Where the lead leaves a waterproof servo, this part seals it and keeps a tug off the solder joints. Measured from the end wall's outer face and the lead's middle, the 1.1 mm wall has a notch 5.1 mm wide that reaches 1.4 mm up, has upper corners of 0.7 mm radius and is open below, where a flat cover closes it at 1.95 mm down; a seam gasket pressed to 0.74 mm high runs along that cover just inside, in a strip 0.72 mm wide that ends 1.15 mm in; further in, the cover stands 0.74 mm higher, and two screw posts behind the wall leave 5.7 mm between them. The lead is a flat ribbon of three 1.3 mm cores side by side, joined by 0.4 mm webs and wetted with sealant; the depth is 1 m of water, and the yearly need 30,000.

It has to press on the notch, the cover and the lead at once, so it is a nitrile moulding.

The neck is 5.5 mm wide and 0.2 mm too high for the notch, which gives 0.2 mm of squeeze at both sides and the top. A groove under the neck lets the seam gasket run through unbroken.

Outside, a 6.8 x 3.9 mm sleeve, 4 mm long, stops it from being pushed in and supports the lead at the wall. Inside, the screw posts leave no width for a wide flange, so the flange keeps to 5.5 mm and rises about 1 mm above the notch instead. That edge takes a pull on the lead.

The bore has three lobes of 1.15 mm, which grip the 1.3 mm cores, and a 0.25 mm slot that pinches the webs. Sealant fills the valleys that rubber cannot reach. The mould parts at the lead's middle, and a side core forms the bore.

The part in build123d (millimetres):

```python
"""Grommet. x = 0 is the case's end wall, z = 0 the lead's middle."""

from build123d import *

LOW_SEAM = 2
EDGE_R = 0.3
WALL = 1.1
LIP_PLAY = 0.05
GLAND_W = 0.72
GLAND_H = 0.74
CORE_D, LEAD_Z = 1.3, 3.95
SLEEVE_L, SLEEVE_W, SLEEVE_H, SLEEVE_R = 4, 6.8, 3.9, 0.9
NECK_W = 5.5
NECK_TOP = 5.55
FLANGE_T = 0.9
FLANGE_Z, FLANGE_TOP = LOW_SEAM + GLAND_H, 6.4
CORE_GRIP, WEB_SLOT = 0.15, 0.25  # the slot pinches the ribbon's webs of 0.4


def lead_bore(x=0):
    """Three lobes that grip the ribbon's cores; silicone sealant fills the valleys between them"""
    with BuildSketch(Plane.YZ.offset(x)) as lobes:
        with GridLocations(CORE_D, 0, 3, 1):
            Circle((CORE_D - CORE_GRIP) / 2)
        Rectangle(2 * CORE_D, WEB_SLOT)
    return lobes.sketch


low = LOW_SEAM - LEAD_Z
with BuildPart() as grommet:
    with BuildSketch(Plane.YZ):
        RectangleRounded(SLEEVE_W, SLEEVE_H, SLEEVE_R)
    extrude(amount=-SLEEVE_L)
    fillet(grommet.edges().group_by(Axis.X)[0], 2 * EDGE_R)
    # neck, and inner flange that rises behind the wall
    with BuildSketch(Plane.YZ) as neck:
        with Locations((0, low)):
            Rectangle(NECK_W, NECK_TOP - LOW_SEAM, align=(Align.CENTER, Align.MIN))
        fillet(neck.vertices().group_by(Axis.Y)[-1], SLEEVE_R)
    extrude(amount=WALL + LIP_PLAY)
    with BuildSketch(Plane.YZ.offset(WALL + LIP_PLAY)):
        with Locations((0, FLANGE_Z - LEAD_Z)):
            RectangleRounded(NECK_W, FLANGE_TOP - FLANGE_Z, EDGE_R, align=(Align.CENTER, Align.MIN))
    extrude(amount=FLANGE_T)
    # the seam gasket's gland runs on under the neck
    with Locations((WALL + LIP_PLAY - GLAND_W, 0, low)):
        Box(GLAND_W, NECK_W, GLAND_H, align=(Align.MIN, Align.CENTER, Align.MIN), mode=Mode.SUBTRACT)
    extrude(lead_bore(), SLEEVE_L, both=True, mode=Mode.SUBTRACT)

result = grommet.part
```
